The top edge of a patrol robot's aluminium nose panel has to be held down on a foam seal without visible screws. Four of these parts, 80 mm apart under the panel, share the foam's push of about 160 N. They catch the lower edge of a 1.5 mm thick steel leg on the hull as the panel slides back by 16 mm. From the front lower edge of that leg, the panel's underside lies 14 mm above, and it stays flat to 48 mm ahead, where it bends down. The part must find its way under the leg by itself while the foam is still 3 mm thick and holds the panel 1 mm above its final height. It lies inside the seal, where it is dry. Yearly need: 400.

Each hook carries about 40 N, so a flat piece of sheet is enough. It is cut by laser from 2 mm 5052, the panel's own kind of metal, so that it can be welded on edge under the panel. The weld edge is 34 mm long and ends 4 mm ahead of the leg. The toe reaches 12 mm past the leg's front face, which fits within the 16 mm slide. Its top is flat for 8 mm at the height of the leg's edge, then falls by 2 mm toward the tip; that ramp draws the panel down as it slides back. The toe is 10 mm deep at its root: 40 N on a lever of about 5 mm gives some 6 MPa. A sloping front edge leads the force into the weld.

The model, in FreeCAD:

```python
"""Nose hook. Welded under the nose panel's top edge. Its toe slides under the hull's steel leg, and draws the edge down on its gasket.

Drawn from the side in the robot's own coordinates: x runs to the rear and y up. The leg's front lower edge lies at x = -272, y = 514.5.
"""

import FreeCAD as App
import Part
from FreeCAD import Vector

SKIN = 1.5
SHEET = 2
FOAM_GAP = 2
DECK_Z = 530
JOINT_Y = -252
SETBACK = SKIN + FOAM_GAP
FRAME_Z = DECK_Z - SETBACK
RIM_DEPTH = 12

GASKET_JOINT_Y = JOINT_Y - 20

top, under, y = DECK_Z - SKIN, FRAME_Z - RIM_DEPTH, GASKET_JOINT_Y
points = [(y - 38, top), (y - 38, top - 5), (y - 14, under - 10), (y + 12, under - 10), (y + 12, under - 2), (y + 4, under), (y - 4, under), (y - 4, top)]
outline = Part.makePolygon([Vector(a, b, -SHEET / 2) for a, b in points + points[:1]])
hook = Part.Face(outline).extrude(Vector(0, 0, SHEET))

result = hook
Part.show(result)
```
